In a pneumatic rotary table this piece ends the 90 degree swing and links the air motor to the table. The datum is the rear face of the table's bearing, of 20 mm bore; the table's hub ends 3.25 mm inside it, with three M2.5 threads on a 13.2 mm circle and a 3 mm pin hole at 6.5 mm radius, opposite one of them. Two M5 stop screws lie 4.5 mm behind the datum, 7 mm either side of the axis, with flat 3.5 mm tips 7 mm short of the axis plane. Each blow is 900 N. The motor shaft, 5 mm across with a 3 mm tang, reaches the datum from behind and brings 0.42 N m. The piece goes in through a 22.8 mm passage and turns in a room 7.3 mm deep. Yearly need: 3,000.

A 900 N blow on a 3.5 mm tip is 94 MPa even when it lands flat, repeated for life, so the lever is 42CrMo4, hardened to 45 HRC. It is turned from bar, and its stop faces are then milled.

The 22.4 mm body just passes the 22.8 mm passage. A ground pilot, 3 mm long, centres it in the bearing. The full flange behind the pilot bears on the inner ring, so the screws clamp ring and lever together.

Two faces stand 7 mm from the axis and 90 degrees apart, so each meets its screw squarely at one end of the swing. The cut between them is 5 mm deep. The screw wells are 7.5 mm deep, which brings the 2.5 mm heads level with the roof of that cut, where the stop screws can pass.

The tang's slot is 3.1 mm wide and leaves the shaft free to float. It opens into a 6.4 mm bore in front, where the broach runs out.

CAD program (CadQuery, mm):

```python
"""Stop lever. Centred in the main bearing, whose inner ring it clamps, and pinned and screwed to the table; z = 0 on its rear face."""

from math import cos, radians, sin, tan
import cadquery as cq

EDGE = 0.3
SLIP_PLAY = 0.01  # off a journal in its bearing
CLEARANCE = {2: 2.4, 2.5: 2.9, 3: 3.3}
MAIN_BORE = 20
MAIN_Z = 20
SCREW_ANGLES = (0, 120, 240)
SHAFT_D = 5
SWING = 90
LEVER_D, LEVER_Z, LEVER_T, STOP_X, LEVER_NOSE, LEVER_ROOT_R, LEVER_PILOT = 22.4, 13.5, 5, 7, 3.5, 0.5, 3
LEVER_M = 2.5
LEVER_CIRCLE = 13.2
LEVER_WELL_D = 4.9
DRIVE_D = 3
DRIVE_R = 6.5
TANG_T, TANG_END, TANG_PLAY, TANG_FLOAT, SLOT_MOUTH_D = 3, 20, 0.1, 0.4, 6.4
LEVER_FACE = MAIN_Z - LEVER_Z
LEVER_L, SLOT_L, LEVER_WELL = LEVER_FACE + LEVER_PILOT, TANG_END - LEVER_Z, LEVER_T + LEVER_M  # the screws' heads pass beside the adjusters
LEVER_TURN = SWING / 2  # each stop face looks this far to one side of +x


def polar(r, angle):
    return r * cos(radians(angle)), r * sin(radians(angle))


def on_circle(d, angles):
    return [polar(d / 2, a) for a in angles]


def contour(*corners):
    """(radius, z) points of a turned outline from corners (diameter, z)."""
    return [(d / 2, z) for d, z in corners]


LEVER_OUTSIDE = contour((MAIN_BORE - SLIP_PLAY - 2 * EDGE, LEVER_L), (MAIN_BORE - SLIP_PLAY, LEVER_L - EDGE), (MAIN_BORE - SLIP_PLAY, LEVER_FACE),
                        (LEVER_D, LEVER_FACE), (LEVER_D, 0))
LEVER_INSIDE = contour((SLOT_MOUTH_D, LEVER_L), (SLOT_MOUTH_D, SLOT_L), (0, SLOT_L), (0, 0))


def stop_faces(reach):
    """Corners of the two stop faces and the nose between them; each face meets its adjuster squarely at one end of the swing."""
    c, s = polar(1, LEVER_TURN)
    far_x, far_y = STOP_X * c - reach * s, STOP_X * s + reach * c
    nose = (STOP_X - LEVER_NOSE * c) / s
    return [(far_x, far_y), (LEVER_NOSE, nose), (LEVER_NOSE, -nose), (far_x, -far_y)]


cut = (
    cq.Workplane("XY")
    .polyline([*stop_faces(LEVER_D), (LEVER_D, -LEVER_D), (LEVER_D, LEVER_D)])
    .close()
    .extrude(LEVER_T)
    .faces(">Z")
    .edges()
    .fillet(LEVER_ROOT_R)
)

# Slot for the shaft's tang
slot = (
    cq.Workplane("XY")
    .circle((SHAFT_D + TANG_FLOAT) / 2)
    .extrude(SLOT_L)
    .intersect(cq.Workplane("XY").rect(TANG_T + TANG_PLAY, LEVER_D).extrude(SLOT_L))
)
slot_mouth = cq.Workplane(obj=cq.Solid.makeCone(SLOT_MOUTH_D / 2, 0, SLOT_MOUTH_D / 2 * tan(radians(30))))

lever = (
    cq.Workplane("XZ")
    .polyline([*LEVER_OUTSIDE, *reversed(LEVER_INSIDE)])
    .close()
    .revolve(360, (0, 0, 0), (0, 1, 0))
    .cut(cut)
    .cut(slot)
    .cut(slot_mouth)
    .faces("<Z")
    .workplane(origin=(0, 0, 0))
    .pushPoints(on_circle(LEVER_CIRCLE, SCREW_ANGLES))
    .cboreHole(CLEARANCE[LEVER_M], LEVER_WELL_D, LEVER_WELL)
    .pushPoints([(-DRIVE_R, 0)])
    .cskHole(DRIVE_D, DRIVE_D + 2 * EDGE, 90)
)

result = lever
```
